A cable chain loops up and over beside a furnace that slides vertically. Please cover its moving run, and the opening between its two runs, from a hand reaching in from the front. The chain's bend rises and sinks by half the furnace's 200 mm travel, so the top of the opening moves between z = 182 and z = 283. Cover at least z = 0 to 283.

The lower of two fixing posts is the origin: x to the right, z up. Both posts have M4 threads and end in the same plane, at (0, 0) and (0, 80).

Behind that plane the chain starts after 2.5 mm; its moving run spans x -35 to -21 and its fixed run x 21 to 35. On the left, a plate that carries the moving end slides past with its edge at x = -34. In front, the furnace's back passes 16 mm away. A cable gland on that back rises to z = -45 at the top of the stroke and needs 25 mm of finger room above it.

Warm, dry air. 30 a year.

With 2.5 mm behind and 16 mm in front, a flat sheet is all that fits comfortably. I use 1.5 mm aluminium 5052-H32, laser-cut and anodised; it needs no fold.

The guard is 51 mm wide and 320 mm high. Its left edge is at x = -33, 1 mm from the sliding plate, so it covers nearly the full width of the moving run. Its right edge, at x = 18, closes the opening to within 3 mm of the fixed run, which does not move and can stay bare.

The lower edge is at z = -20. That is 25 mm above the gland at the top of the stroke, so a finger is not caught there. The upper edge is at z = 300, 17 mm above the opening at its highest. A shorter sheet that ends at z = 210 is 73 mm too low: with the furnace raised, a finger can reach over its edge into the opening, and the bend then comes down on it.

The longer sheet needs a third post, at (0, 160). Above it 140 mm of sheet stand free; with two posts it is 220 mm, which a hand bends almost four times as far. I ask the designer of the wall behind the chain for this post, with an M4 thread and its end in the same plane as the other two. It stands between the chain's runs, and the opening's top never sinks nearer than 22 mm above its axis.

Three 4.5 mm holes, 80 mm apart, meet the posts. The corners have 2 mm radii, as hands come near them.

CAD program (CadQuery, mm):

```python
"""Chain guard, drawn lying flat: y is the brief's z, and z runs from the posts' ends toward the front."""

import cadquery as cq

COVER_T = 1.5
WING_X = 78
CHAIN_X = 124
GUARD_SCREWS = (1310, 1390, 1470)
CLEAR = {3: 3.4, 4: 4.5, 5: 5.5, 6: 6.6}

left, right = WING_X + 13 - CHAIN_X, 18
bottom, top = -20, 300  # the top is 17 above the opening at its highest

guard = (
    cq.Workplane("XY", origin=(left, bottom, 0))
    .box(right - left, top - bottom, COVER_T, centered=False)
    .edges("|Z")
    .fillet(2)
    .faces(">Z")
    .workplane(origin=(0, 0, 0))
    .pushPoints([(0, z - GUARD_SCREWS[0]) for z in GUARD_SCREWS])
    .hole(CLEAR[4])
)

result = guard
```
